- Forms the neck of the hand hole in an adsorber column's top head. Through it the media are poured in and raked level, and a rolled-up screen is passed.
- Datum: the column's axis and the head's seam.
- Head: 10 mm thick, spherical to 960 mm inside radius, its inner top at 334 mm. The spherical part ends 507 mm from the axis; the more highly stressed knuckle follows.
- The neck is upright, its axis 320 mm from the column's.
- The gas nozzle, 125 mm in diameter, passes through the middle of the same head.
- On top sits a ring flange, 299 mm bore and 390 mm outside, its underside at 400 mm.
- The filled bed reaches 22 mm; the rake needs at least 100 mm above it.
- 14 bar design pressure, up to 250 °C, gas of 1 ppb purity. Allow 95 MPa.
- Quantity: 40 a year.

The hole weakens the head far more than pressure loads the neck. For pressure alone 1.4 x 299 / (2 x 95) = 2.2 mm of wall would do. I use heavy 316L pipe, 324 x 12.5 mm, so that the neck puts back metal beside the hole, with the aim of doing without a separate reinforcing pad. The calculation of the opening is still to be done. It must take in the gas nozzle's hole, which is only 95 mm from the neck: the head's metal between the two can't be counted twice.

The pipe also runs on inside the head. Its foot is at 180 mm, which leaves at least 24 mm inside even on the low side of the dome, and that length reinforces too. The rake still has 158 mm above the bed.

Its outer side comes to 482 mm from the axis, 25 mm short of the knuckle.

The bore matches the flange's 299 mm, so media meet no step. Both ends are cut square, 220 mm apart: because the pipe passes through the head, it needs no saddle cut. It is electropolished before welding.

The model, in CadQuery:

```python
"""Fill tube, upright on its own axis, with its foot at z = 0.

foot and top count from the shell's lower seam, 900 mm below the head's seam.
"""

import cadquery as cq

d = 324
wall = 12.5
foot = 1080
top = 1300

length = top - foot

result = cq.Workplane("XY").circle(d / 2).circle(d / 2 - wall).extrude(length)
```
